When a robot's stand has turned half round, this arm must meet a stop pin on the base and end the travel, in both directions. Measured from the turning axis, it sits on a flat seat at 164 mm, about 88 mm wide and 27 mm high, with two M10 threads 52 mm apart, and it must catch a pin 18 mm wide that stands between 215 and 237 mm and rises 13 mm above the seat's centreline, while a cap on the base, at the same height, comes as close as 236 mm. In a crash the pin bends over at about 15 kN sideways, which the arm must survive unbent; 500 a year, in a shop with oil and dust.

I make it a T cut from 25 mm S355 plate. The laser gives the whole outline, and only the two 11 mm screw holes, which run through the foot in the plane of the plate, are drilled.

The finger ends 228 mm from the axis. It overlaps the pin by 13 mm and passes the cap with about 8 mm to spare. The pin's push lands about 41 mm beyond the foot, so 15 kN makes 620 N m at the finger's root. That root is 24 mm wide: 620,000 / (25 × 24² / 6) = 260 MPa, below the yield of 345 MPa. Towards the tip the moment falls, and the finger tapers to 18 mm. Fillets of 5 mm ease the corners at the root.

The foot is 76 mm wide and 16 mm thick. Prising about its edge, the far screw sees about 13 kN, which an M10 holds.

The model, in build123d:

```python
"""Stop arm. The origin is the middle of its seat, 164 mm from the turning axis; x points away from that axis, and z up."""

import math
from collections import namedtuple
from functools import cache
from build123d import *

DRAFT = 1.5
LEAD_IN = 0.5
CLEAR = {3: 3.4, 4: 4.5, 5: 5.5, 6: 6.6, 8: 9, 10: 11, 12: 13.5, 16: 17.5}


def lean(height, angle=DRAFT):
    return height * math.tan(math.radians(angle))


STOP_ARM_X = -164
STOP_ARM_TIP = -228
STOP_ARM_SIZE = (76, 25, 16, 22)
STOP_ARM_SCREW = 26


def level(z, plane=Plane.XY):
    return plane.offset(z)


def station(x, z=0):
    """A plane square to x whose own axes are y and z."""
    return Plane((x, 0, z), x_dir=(0, 1, 0), z_dir=(1, 0, 0))


def outline(*corners):
    """A polygon; a corner (x, y, r) is rounded."""
    turn = sum(a[0] * b[1] - a[1] * b[0] for a, b in zip(corners, corners[1:] + corners[:1]))
    with BuildSketch() as sketch:
        Polygon(*[c[:2] for c in corners[::1 if turn > 0 else -1]], align=None)
        for corner in corners:
            if corner[2:]:
                fillet(sketch.vertices().sort_by_distance((*corner[:2], 0))[0], corner[2])
    return sketch.face()


def pad(face, start, end, plane=Plane.XY, draft=0, mode=Mode.ADD):
    """Extrudes a sketch between two heights on a plane; with draft it narrows toward the end."""
    return extrude(level(start, plane) * face, end - start, dir=plane.z_dir, mode=mode) if not draft else drafted(face, start, end, plane, draft, mode)


def drafted(face, start, end, plane, draft, mode):
    solid = Solid.extrude_taper(face, (0, 0, abs(end - start)), draft)
    return add(level(start, plane) * (solid if end > start else solid.mirror(Plane.XY)), mode=mode)


def section(profile):
    """(radius, z) points of a turned profile given as (diameter, z) corners; a third number chamfers the corner, and a fourth is that chamfer's angle to the axis."""
    corners = [Vector(c[0] / 2, c[1]) for c in profile]
    points = []
    for k, corner in enumerate(corners):
        beside = (corners[k - 1], corners[(k + 1) % len(corners)])
        legs = [(p - corner).normalized() * profile[k][2] for p in beside] if profile[k][2:] else [Vector()]
        slope = lean(1, profile[k][3]) if profile[k][3:] else 1
        points += [corner + Vector(leg.X, leg.Y / slope) for leg in legs]
    return [(p.X, p.Y) for p in points]


Cut = namedtuple("Cut", "kind name plane side spots d depth sketch pitch", defaults=[None, None])


def drilled(name, plane, side, spots, d, depth):
    return Cut("drill", name, plane, side, spots, d, depth)


def pilot(cut):
    """Diameter and depth of the hole that is drilled before a tap or a reamer."""
    if cut.kind == "tap":
        return round(cut.d - cut.pitch + 0.01, 1), cut.depth + 2 * cut.pitch
    return round(cut.d - 0.2, 1), cut.depth + 1


def cutter(cut):
    """What one feature takes away, at each of its spots."""
    if cut.sketch:
        return [Solid.extrude(cut.plane * cut.sketch, cut.plane.z_dir * -cut.side * cut.depth)]
    wall = [(cut.d + 2 * LEAD_IN, 0), (cut.d, -LEAD_IN)] if cut.kind == "seat" else [(cut.d, 0)]
    wall.append((cut.d, -cut.depth))
    if cut.kind in ("tap", "ream"):
        d, depth = pilot(cut)
        wall += [(d, -cut.depth), (d, -depth)]
    hole = Solid.revolve(Plane.XZ * outline(*section([(0, 0), *wall, (0, wall[-1][1] - 0.3 * cut.d * (cut.kind == "sink"))])), 360, Axis.Z)
    return [Plane(cut.plane.from_local_coords(spot), x_dir=cut.plane.x_dir, z_dir=cut.plane.z_dir * cut.side) * hole for spot in cut.spots]


def machine(cuts):
    """Cuts the listed features from the part in hand: faces, then bores, then holes."""
    for kinds in (("face", "pocket"), ("seat", "bore", "slot"), ("drill", "ream", "tap"), ("sink",)):
        if tools := [tool for cut in cuts if cut.kind in kinds for tool in cutter(cut)]:
            add(tools, mode=Mode.SUBTRACT)


def stop_arm_outline():
    (width, _, foot, finger), reach = STOP_ARM_SIZE, STOP_ARM_X - STOP_ARM_TIP
    half = [(0, width / 2), (foot, width / 2, 3), (foot, finger / 2 + 1, 5), (reach, finger / 2 - 2, 3)]
    return outline(*half, *[(c[0], -c[1], *c[2:]) for c in reversed(half)])


def stop_arm_cuts():
    return [drilled("screws", station(0), -1, [(side * STOP_ARM_SCREW, 0) for side in (1, -1)], CLEAR[10], STOP_ARM_SIZE[2] + 1)]


@cache
def make_stop_arm():
    with BuildPart() as part:
        pad(stop_arm_outline(), -STOP_ARM_SIZE[1] / 2, STOP_ARM_SIZE[1] / 2)
        machine(stop_arm_cuts())
    return part.part


result = make_stop_arm()
```
